Between a servo's motor and its second gear runs a compound gear, free on a fixed 0.6 mm steel pin. Heights count from the boss it rests on. A 9-tooth motor pinion of module 0.12, 22.5°, tip radius 0.71 mm, turns 2.94 mm from the pin at up to 44,000 rpm, with teeth up to 1.05 mm; this gear must slow it about 4.4 times. It then drives a 32-tooth wheel of module 0.15, 22.5°, tip radius 2.5 mm, on an axis 3.075 mm from the pin, at heights of 0.75 to 1.3 mm, at a ratio near 3.5.

Another gear on the same pin rests on top at 1.55 mm. The torque is 0.7 mN·m at stall, and the room is 5.17 mm wide. The yearly number is 200,000, greased at assembly.

The wheel has 40 teeth and is 4.94 mm across, which just fits the room. Its face is only 0.5 mm, to stay under the next wheel. On top stands a 9-tooth pinion up to 1.55 mm, whose end carries the next gear. At stall it passes 0.7 / 0.675 = 1.0 N.

The hub is the tight spot. The pinion's root circle is 1.08 mm and the bore 0.62 mm, which leaves a wall of 0.23 mm. PA6 fills that on our presses and is strong enough for so small a force. Wheel and pinion are one injection moulding, so no joint has to carry the torque.

Nine teeth are too few for a plain 22.5° profile, so it is shifted. The pinion's end is chamfered by 0.2 mm for the next wheel to slide over. The gate's mark lies in a 0.1 mm well on the flat side and can't rub.

The model, in FreeCAD:

```python
"""First gear."""

import math
import FreeCAD as App
import Part
from FreeCAD import Vector

WALL = 0.5
GATE_WELL_D = 0.7
GATE_WELL_DEPTH = 0.1
GATE_WELL_AT = (0, 1.55)
CLEAR = 0.1
LEAD_IN = 0.1
MOTOR_L = 8.0
MOTOR_Z = WALL + CLEAR + MOTOR_L  # the motor's front face, from the underside of the servo's case
PIN_CENTRES, MOTOR_CENTRES = 3.075, 2.94


class Mesh:
    def __init__(self, pinion, wheel, module, angle, centres, pinion_addendum, wheel_addendum, pinion_thickness, backlash):  # the last four in modules
        self.pinion = pinion
        self.wheel = wheel
        self.module = module
        self.angle = angle
        self.centres = centres
        self.pinion_addendum = pinion_addendum
        self.wheel_addendum = wheel_addendum
        self.pinion_thickness = pinion_thickness
        self.backlash = backlash


MOTOR_MESH = Mesh(9, 40, 0.12, 22.5, MOTOR_CENTRES, 1.4, 0.6, 2.0, 0.12)
FAST_MESH = Mesh(9, 32, 0.15, 22.5, PIN_CENTRES, 1.3, 0.7, 1.85, 0.1)
TIP_CLEARANCE = 0.2  # in modules
GEAR_1_FACE = 0.5
GEAR_2_FACE = 0.55
GEAR_GAP, TOOTH_CHAMFER = 0.25, 0.2  # the gap between the wheels takes the end play
THRUST_H = 0.2
DECK_Z = MOTOR_Z
GEAR_1_Z = DECK_Z + THRUST_H
GEAR_2_Z = GEAR_1_Z + GEAR_1_FACE + GEAR_GAP
GEAR_3_Z = GEAR_2_Z + GEAR_2_FACE + GEAR_GAP
PIN_D = 0.6
GEAR_PLAY = 0.02


def polar(radius, degrees):
    return Vector(radius * math.cos(math.radians(degrees)), radius * math.sin(math.radians(degrees)), 0)


def involute(angle):
    return math.tan(angle) - angle


def tip_radii(mesh):
    return mesh.module * (mesh.pinion / 2 + mesh.pinion_addendum), mesh.module * (mesh.wheel / 2 + mesh.wheel_addendum)


def gear_outline(mesh, teeth, tip_r, mate_tip_r, thickness, turn):
    """Involute teeth with fully rounded roots, the first on +X before the turn; the thickness is in modules."""
    alpha = math.radians(mesh.angle)
    base_r = mesh.module * teeth / 2 * math.cos(alpha)
    root_r = mesh.centres - mate_tip_r - TIP_CLEARANCE * mesh.module

    def pressure(radius):
        return math.acos(min(1, base_r / radius))

    def half_angle(radius):
        return math.degrees(thickness / teeth + involute(alpha) - involute(pressure(radius)))

    # the root's round meets both flanks on a tangent
    fillet_r = root_r
    for _ in range(5):
        gap = math.radians(180 / teeth - half_angle(fillet_r))
        fillet_r = root_r / math.cos(gap) + fillet_r * math.tan(gap) * math.tan((math.pi / 2 - pressure(fillet_r) - gap) / 2)
    foot_r = max(base_r, fillet_r)
    flank = [foot_r + (tip_r - foot_r) * k / 4 for k in range(5)]

    curves = []
    for k in range(teeth):
        middle = turn + 360 * k / teeth
        sides = []
        for side in (-1, 1):
            points = [polar(r, middle + side * half_angle(r)) for r in flank]
            if foot_r > fillet_r:
                sides.append([Part.LineSegment(polar(fillet_r, middle + side * half_angle(foot_r)), points[0]),
                              Part.Arc(*points[:3]),
                              Part.Arc(*points[2:])])
            else:
                sides.append([Part.Arc(*points[::2])])
        # up one flank, over the tip, down the other flank and through the root
        curves += sides[0]
        curves.append(Part.LineSegment(polar(tip_r, middle - half_angle(tip_r)), polar(tip_r, middle + half_angle(tip_r))))
        curves += reversed(sides[1])
        curves.append(Part.Arc(polar(fillet_r, middle + half_angle(foot_r)), polar(root_r, middle + 180 / teeth),
                               polar(fillet_r, middle + 360 / teeth - half_angle(foot_r))))
    return Part.Face(Part.Wire([curve.toShape() for curve in curves]))


def wheel_outline(mesh, toward):
    """A wheel stands with a gap toward its pinion, in that direction."""
    (pinion_r, wheel_r), teeth, alpha = tip_radii(mesh), mesh.pinion + mesh.wheel, math.radians(mesh.angle)
    working = math.acos(mesh.module * teeth / 2 * math.cos(alpha) / mesh.centres)
    thickness = math.pi - mesh.pinion_thickness - mesh.backlash + teeth * (involute(working) - involute(alpha))
    return gear_outline(mesh, mesh.wheel, wheel_r, pinion_r, thickness, toward + 180 / mesh.wheel)


def revolved(points):
    """The solid of revolution about Z of a profile given as (radius, z)."""
    profile = [Vector(r, 0, z) for r, z in points]
    face = Part.Face(Part.makePolygon(profile + profile[:1]))
    return face.revolve(Vector(0, 0, 0), Vector(0, 0, 1), 360)


def end_chamfer(radius, size):
    """The ring that chamfers the teeth of that tip radius, where they end at z = 0."""
    return revolved([(radius - size, 0), (radius + size, -2 * size), (radius + size, 0)])


def pinion_teeth(mesh, height, toward):
    """A pinion stands with a tooth toward its wheel; its end is chamfered, for the wheel to slide into mesh."""
    pinion_r, wheel_r = tip_radii(mesh)
    outline = gear_outline(mesh, mesh.pinion, pinion_r, wheel_r, mesh.pinion_thickness, toward)
    ring = end_chamfer(pinion_r, TOOTH_CHAMFER)
    return outline.extrude(Vector(0, 0, height)).cut(ring.translated(Vector(0, 0, height)))


def gate_well():
    return Part.makeCone(GATE_WELL_D / 2, GATE_WELL_D / 2 - GATE_WELL_DEPTH, GATE_WELL_DEPTH, Vector(*GATE_WELL_AT, 0))


def seat(d, depth, way):
    """The cutter for a hole with a lead-in, from z = 0 upward (way 1) or downward (way -1); as deep as the gear is high, it goes right through."""
    return revolved([(0, 0), (d / 2 + LEAD_IN, 0), (d / 2, way * LEAD_IN), (d / 2, way * depth), (0, way * depth)])


def compound_gear(wheel, face, pinion, height, shaft_d):
    """A wheel with its pinion on top, free on a shaft."""
    gear = wheel.extrude(Vector(0, 0, face)).fuse(pinion).removeSplitter()
    gear = gear.cut(seat(shaft_d + GEAR_PLAY, height, 1))
    return gear.cut(gate_well())


height = GEAR_3_Z - GEAR_1_Z

result = compound_gear(wheel_outline(MOTOR_MESH, 180), GEAR_1_FACE, pinion_teeth(FAST_MESH, height, 0), height, PIN_D)
Part.show(result)
```
